In a child's leg brace, the foot swings on a steel pin through the end of the shank bar. This part keeps the bar from coming off the pin. Two per product make 200 a year.

- The pin's free end is flat, 12 mm in diameter, with an M6 thread that takes up to 9.5 mm of screw.
- The bar turns on flanged bushes. The outer flange is 20 mm in diameter and lies 0.3 mm below the pin's end; that play must remain.
- The part turns with the pin, so it slides on the flange as the foot moves through 45°.
- A sideways push at the foot loads it with up to 600 N along the pin.
- Trousers and hands brush past: nothing may catch.

A plain disc does this. Its flat inner face seats on the pin's end, so the screw can be tightened fully and the 0.3 mm of play stays. At 22 mm it covers the whole 20 mm flange.

It slides on that flange with no coating to wear through, which is why I use brass C360. It also turns quickly from rod.

The thickness comes from the screw. A countersunk M6 head needs a cone about 3.4 mm deep, and 4 mm holds it with a little straight hole below. The head ends flush, and a 1 mm chamfer round the rim leaves nothing to catch a trouser leg. An M6 x 12 screw then has 8 mm in the pin, within the 9.5 mm available. At 600 N its thread carries only about 30 MPa.

CAD program (CadQuery, mm):

```python
"""Ankle cap."""

import cadquery as cq

CLEAR = {3: 3.4, 4: 4.5, 5: 5.5, 6: 6.6}
ANKLE_CAP_D = 22
ANKLE_CAP_T = 4


def countersunk(wp, m):
    """A clearance hole that takes an ISO 10642 head."""
    return wp.cskHole(CLEAR[m], 2 * 1.12 * m, 90)


cap = (
    cq.Workplane("XY")
    .circle(ANKLE_CAP_D / 2)
    .extrude(ANKLE_CAP_T)
    .faces(">Z")
    .edges()
    .chamfer(1)
)
cap = countersunk(cap.faces(">Z").workplane(origin=(0, 0, ANKLE_CAP_T)), 6)

result = cap
```
